The magnetic core of a miniature brushless motor is a stack 2.0 mm tall, and this is one layer of it.

The stack is bonded onto a tube of 2.8 mm diameter. Twelve magnets turn around it with their faces at 3.65 mm radius, at up to 65,000 rpm, so the field alternates at 65,000 / 60 x 6 = 6.5 kHz. Running clearance must be at least 0.12 mm.

Nine coils sit on the core, each of eight turns of 0.18 mm wire, 0.20 mm over its enamel. The wire goes in from outside, one strand at a time. A 0.08 mm insulating coat will cover the core inside the winding spaces. Losses must be low, because only the propeller's wash cools the motor.

Plan for 400,000 layers a year.

A field at 6.5 kHz makes eddy losses the main concern, and these grow with the square of sheet thickness. I use 0.2 mm electrical steel, ten layers to the stack. At 0.35 mm, the thickness of M270-35A, the eddy loss would be about three times as high, so the strip to order is the 0.2 mm grade NO20. The quantity pays for a progressive die.

The outside is 7.0 mm, which leaves a 0.15 mm air gap. The 2.84 mm bore leaves room for adhesive on the tube. Nine teeth are 0.7 mm wide, and the yoke behind them is 0.43 mm. Each tooth's flux splits two ways there, so the yoke needs only half a tooth's width.

Each slot holds 16 wires, which take 0.5 mm² over their enamel. About 0.9 mm² remains after coating, enough for winding in place. The slot mouth is 0.5 mm, or 0.34 mm once coated, and passes one 0.20 mm wire at a time. Slot corners have 0.18 mm radii.

The part in CadQuery (millimetres):

```python
"""Lamination."""

import math
import cadquery as cq

TUBE_D = 2.8
TEETH = 9
SHEET = 0.2
STATOR_D, YOKE_R, TOOTH_W, SHOE_R, SLOT_MOUTH, SLOT_CORNER, BOND = 7.0, 1.85, 0.7, 3.1, 0.5, 0.18, 0.04


def slot_outline():
    """One winding slot, about +x, from the yoke out through its mouth."""
    flank = lambda x: x * math.tan(math.pi / TEETH) - TOOTH_W / 2 / math.cos(math.pi / TEETH)
    mouth = SLOT_MOUTH / 2
    half = [(YOKE_R, flank(YOKE_R)), (SHOE_R - 0.1, flank(SHOE_R - 0.1)), (SHOE_R, mouth), (STATOR_D / 2 + 0.3, mouth)]
    return [(x, -y) for x, y in half] + half[::-1]


slot = cq.Workplane("XY").polyline(slot_outline()).close().extrude(SHEET).edges("|Z").fillet(SLOT_CORNER)

sheet = cq.Workplane("XY").circle(STATOR_D / 2).circle((TUBE_D + BOND) / 2).extrude(SHEET)
for i in range(TEETH):
    sheet = sheet.cut(slot.rotate((0, 0, 0), (0, 0, 1), (180 + 360 * i) / TEETH))

result = sheet
```
